In each joint of a robot arm, a round driver board 42 mm across is screwed onto the bare aluminium rim of a housing. Its underside carries soldered contacts at up to 31 V, which must not touch the metal. The rim surrounds an opening of 27.5 mm that has to stay free for moving parts. Two sockets hang down from the board, centred 15.75 mm either side of the axis on one line; the larger measures 4.5 mm along that line and 7 mm across it. Two M2 screws pass on a 34 mm circle, at 135° and 315° from the line. The encoders leave no more than 0.6 mm between board and rim. It gets warm there. Six joints per robot make 120 a year.

A flat washer of PET film does this: it insulates 31 V many times over and doesn't creep away under two small screws as a soft sheet would. At 0.5 mm it is stiff enough to be laid in place by hand, and keeps within the 0.6 mm.

The outside follows the board at 42 mm and the inside follows the opening at 27.5 mm. For the sockets, a slot 37 × 8 mm crosses the ring, with 0.5 mm round the larger one. That leaves 2.5 mm of film outside each socket, so the ring stays in one piece.

The screw holes are 2.2 mm and also locate it. The outline is laser-cut from sheet, which needs no die.

The part in CadQuery (millimetres):

```python
"""Board insulator. Keeps the board's underside off the brake housing's rim."""

import cadquery as cq

M2_CLEAR = 2.2
BRAKE_ROOM = 27.5
DRIVER_D = 42
DRIVER_PCD = 34
INSULATOR_T = 0.5
MOTOR_PLUG = (4.5, 7, 6)
LEAD_PLUG_R = 15.75
LEAD_SLOT = 8

lead_slot = (
    cq.Workplane("XY")
    .rect(2 * LEAD_PLUG_R + MOTOR_PLUG[0] + 1, LEAD_SLOT)
    .extrude(INSULATOR_T)
    .edges("|Z")
    .fillet(0.5)
)

result = (
    cq.Workplane("XY")
    .circle(DRIVER_D / 2)
    .circle(BRAKE_ROOM / 2)
    .extrude(INSULATOR_T)
    .cut(lead_slot)
    .faces(">Z")
    .workplane(origin=(0, 0, INSULATOR_T))
    .polarArray(DRIVER_PCD / 2, 135, 360, 2)
    .hole(M2_CLEAR)
)
```
